- Hangs the left edge of a drone's belly pan from a frame rail. Only 2 a year.
- Datum: craft's centre line and the floor; x to the left, y to the rear.
- The rail's flat underside is at z = 741 mm, from x = 480 to 570. M8 bolts come down through it at (515, -140), (515, -80), (525, -20) and (525, 110), with nuts below.
- The pan's upright edge, 3 mm thick, has its outer face at x = 570. Its 6.6 mm screw holes are at y = -200 and 130, z = 722.
- The pan comes up from below, full of equipment, so nobody can reach inside it.
- Pan, contents and test load: about 85 kg, doubled in a firm landing, half of it on this side.

The pan's edge is upright and the rail's face is level, so the part is an angle. I laser-cut and bend it from 3 mm 5052 sheet, 480 mm long, and paint it.

The level leg is 70 mm wide and lies under the rail on the four M8 bolts that are there anyway. The upright leg is 35 mm deep, with its outer face at x = 567, so the pan's edge laps over it and ends flush with the rail.

Since nobody can hold a nut inside, the upright leg has two 8.7 mm holes for pressed-in M6 clinch nuts, and the screws go in from outside.

In a firm landing it carries about 830 N, up to 52 mm outside the bolts. It comes in at the two screws. If each bends 90 mm of the sheet's length, that makes about 160 MPa, against some 190 MPa that it bears.

CAD program (CadQuery, mm):

```python
"""Left pan angle."""

import cadquery as cq

RAIL = 90
RAIL_X = 525
RAIL_TOP = 831
PAN_T = 3
PAN_SIDE_SCREWS = (-200, 130)
PAN_SIDE_Z = 722
ANGLE, ANGLE_Y = (70, 35, 3), (-280, 200)
CUPS = {"Mount cup": (66, 110), "Small mount cup": (44, -20)}
EYE_AT = (515, -110)
EYE_PITCH = 60
CLINCH = {4: (5.4, 7.9, 2), 6: (8.7, 11, 4)}  # hole, body, height
RAIL_BOTTOM = RAIL_TOP - RAIL
CLEAR = {3: 3.4, 4: 4.5, 5: 5.5, 6: 6.6, 8: 9, 10: 11, 12: 13.5, 16: 17.5}


def about(size, middle=0):
    return middle - size / 2, middle + size / 2


HANGER_X_OUT = RAIL_X + RAIL / 2
EYE_BOLTS = [(EYE_AT[0], y) for y in about(EYE_PITCH, EYE_AT[1])]
ANGLE_BOLTS = EYE_BOLTS + [(RAIL_X, y) for _, y in CUPS.values()]

w, h, t = ANGLE
x = HANGER_X_OUT - PAN_T

# Bent sheet, with an inside radius of t
angle = (
    cq.Workplane("XZ", origin=(0, ANGLE_Y[1], 0))
    .moveTo(x, RAIL_BOTTOM - h)
    .lineTo(x, RAIL_BOTTOM - 2 * t)
    .tangentArcPoint((x - 2 * t, RAIL_BOTTOM), relative=False)
    .lineTo(x - w, RAIL_BOTTOM)
    .lineTo(x - w, RAIL_BOTTOM - t)
    .lineTo(x - 2 * t, RAIL_BOTTOM - t)
    .tangentArcPoint((x - t, RAIL_BOTTOM - 2 * t), relative=False)
    .lineTo(x - t, RAIL_BOTTOM - h)
    .close()
    .extrude(ANGLE_Y[1] - ANGLE_Y[0])
)

bolt_holes = (
    cq.Workplane("XY", origin=(0, 0, RAIL_BOTTOM))
    .pushPoints(ANGLE_BOLTS)
    .circle(CLEAR[8] / 2)
    .extrude(-t)
)
side_holes = (
    cq.Workplane("YZ", origin=(x, 0, 0))
    .pushPoints([(y, PAN_SIDE_Z) for y in PAN_SIDE_SCREWS])
    .circle(CLINCH[6][0] / 2)
    .extrude(-t)
)

result = angle.cut(bolt_holes).cut(side_holes)
```
